In an air-pressure regulator, a coil spring presses on a rubber diaphragm. Design the plate between them, which spreads the load and limits how far the diaphragm can lift.

Heights are from the diaphragm's flat upper face, on the common axis. The spring is 21 mm outside and 14 mm inside, and pushes with up to 700 N; its end sits 1 mm up. A 6 mm plastic stud comes up through the diaphragm and is headed over the plate inside the spring.

From 26.4 to 34.4 mm diameter the rubber forms a fold that stands 2 mm high and must stay free to roll. Six fixed ribs above have their lower faces 6.5 mm up, reaching from the chamber's wall inward to 12.8 mm radius. The plate must meet them after a lift of 0.5 mm. The chamber round it is 35 mm wide at the diaphragm and narrows to 34.5 mm at the ribs' lower faces.

Moist air at 5 to 60 °C can reach the part. We build 100,000 a year.

The spring needs a flat seat low down, while the stop ribs are higher and further out. A shallow cup with a turned-out rim joins the two in one thickness of sheet. It is pressed from 1 mm DC01, a soft steel that draws well, then zinc plated against moist air.

The cup is 24 mm wide inside with a 1.5 mm corner radius. That leaves a flat floor exactly 21 mm across, so the spring does not ride up the corner. Outside, the lower corner has a 2.5 mm radius, so no sharp edge presses into the rubber.

The rim is 31 mm across and its top is 6 mm up, which gives the 0.5 mm lift before it meets the ribs. Its underside is 5 mm up, 3 mm above the resting fold. The 6.2 mm centre hole passes the 6 mm stud and leaves metal for its head to grip.

The model, in CadQuery:

```python
"""Diaphragm plate. A shallow cup that seats the main spring; its rim meets the bonnet's ribs. Origin on its underside"""

import cadquery as cq

PLATE_D = 26
PLATE_RIM = 31
PLATE_T = 1
PLATE_H = 6
PLATE_R = 1.5
STUD_D = 6

r, t = PLATE_D / 2, PLATE_T
rim_r = PLATE_RIM / 2
bore_r = STUD_D / 2 + 0.1

result = (
    cq.Workplane("XZ")
    # Underside, from the floor to the rim
    .moveTo(bore_r, 0)
    .lineTo(r - t - PLATE_R, 0)
    .tangentArcPoint((r, t + PLATE_R), relative=False)
    .lineTo(r, PLATE_H - 2 * t)
    .tangentArcPoint((r + t, PLATE_H - t), relative=False)
    .lineTo(rim_r, PLATE_H - t)
    # Top, from the rim back to the floor
    .lineTo(rim_r, PLATE_H)
    .lineTo(r + t, PLATE_H)
    .tangentArcPoint((r - t, PLATE_H - 2 * t), relative=False)
    .lineTo(r - t, t + PLATE_R)
    .tangentArcPoint((r - t - PLATE_R, t), relative=False)
    .lineTo(bore_r, t)
    .close()
    .revolve(360, (0, 0, 0), (0, 1, 0))
)
```
